The skids of our spraying drone are round tubes, 16 mm outside, that lie level with their axis 18 mm above the ground. Every tube end needs a foot, so that the aircraft stands on the feet alone and the tubes never scrape.

A hard landing puts 440 N on one foot. It should soften the blow, grip on a wet load bed, and stay on when dragged through stubble, yet be replaceable in the field by hand. It lives in sun, rain and crop chemicals. Nothing limits its length beyond the tube's end; along the tube, please keep within 60 mm. Quantity: 40,000 a year.

Grip, cushioning and a push-on fit all lead to rubber; EPDM is the usual choice for sun and weather. The foot is a closed cap of revolution, so it can't be fitted the wrong way up.

Its largest diameter is 36 mm, which puts the ground exactly 18 mm below the tube's axis and leaves 10 mm of rubber under the tube. The full diameter holds over the middle 18 mm. Both ends taper to 22 mm, so stubble slides past and doesn't catch an edge.

The bore is 15.2 mm and 40 mm deep. Stretched by 0.8 mm over the 16 mm tube, it holds without glue and can still be twisted off. A solid end 14 mm thick covers the tube's sharp rim. Compression moulding suits such a thick, simple piece.

CAD program (build123d, mm):

```python
"""Foot. z runs along the tube's axis, from the open end at 0 to the closed end; on the aircraft it lies level, 18 above the ground."""

import math
from build123d import *

SKID_Z = 18
SKID_D = 16
FOOT_L, FOOT_DEPTH, FOOT_END_D, FOOT_STRETCH = 54, 40, 22, 0.8


def sin(degrees):
    return math.sin(math.radians(degrees))


def tan(degrees):
    return math.tan(math.radians(degrees))


CUT = Mode.SUBTRACT


def rounded(corners, radius=0):
    """A polygon with round corners; a third number is that corner's own radius."""
    spots, arcs, ends = [Vector(*corner[:2]) for corner in corners], [], []
    for before, spot, after, corner in zip([spots[-1], *spots], spots, [*spots[1:], spots[0]], corners):
        r, a, b = corner[2] if len(corner) > 2 else radius, (before - spot).normalized(), (after - spot).normalized()
        half = a.get_angle(b) / 2
        ends.append((spot + a * (r / tan(half)), spot + b * (r / tan(half))))
        arcs.append([Edge.make_three_point_arc(ends[-1][0], spot + (a + b).normalized() * (r / sin(half) - r), ends[-1][1])] if r else [])
    edges = [edge for arc, here, there in zip(arcs, ends, [*ends[1:], ends[0]]) for edge in (*arc, Edge.make_line(here[1], there[0]))]
    face = Face(Wire(edges))
    return face if face.normal_at().Z > 0 else rounded(corners[::-1], radius)


def discs(diameter, centres=((0, 0),)):
    with BuildSketch() as sketch:
        with Locations(*centres):
            Circle(diameter / 2)
    return sketch.sketch


def prism(sketch, start, end, draft=0, on=Plane.XY, mode=Mode.ADD):
    """Extrudes a sketch from one height over a plane to another, narrowing by the draft."""
    with BuildPart() as feature:
        extrude(sketch, amount=abs(end - start), dir=(0, 0, 1), taper=draft)
    add(on.offset(start).location * (feature.part if end > start else feature.part.mirror(Plane.XY)), mode=mode)


def turned(profile, on=Plane.XY, mode=Mode.ADD):
    """Revolves corners (radius, height) about a plane's normal."""
    with BuildPart() as feature:
        revolve(Plane.XZ * rounded(profile), Axis.Z)
    add(on.location * feature.part, mode=mode)


def holes(diameter, start, end, centres=((0, 0),), on=Plane.XY, draft=0):
    prism(discs(diameter, centres), start, end, draft, on, CUT)


with BuildPart() as foot:
    turned([(0, 0), (FOOT_END_D / 2, 0, 2), (SKID_Z, 13, 20), (SKID_Z, FOOT_L - 13, 20), (FOOT_END_D / 2, FOOT_L, 6), (0, FOOT_L)])
    holes(SKID_D - FOOT_STRETCH, 0, FOOT_DEPTH)

result = foot.part
```
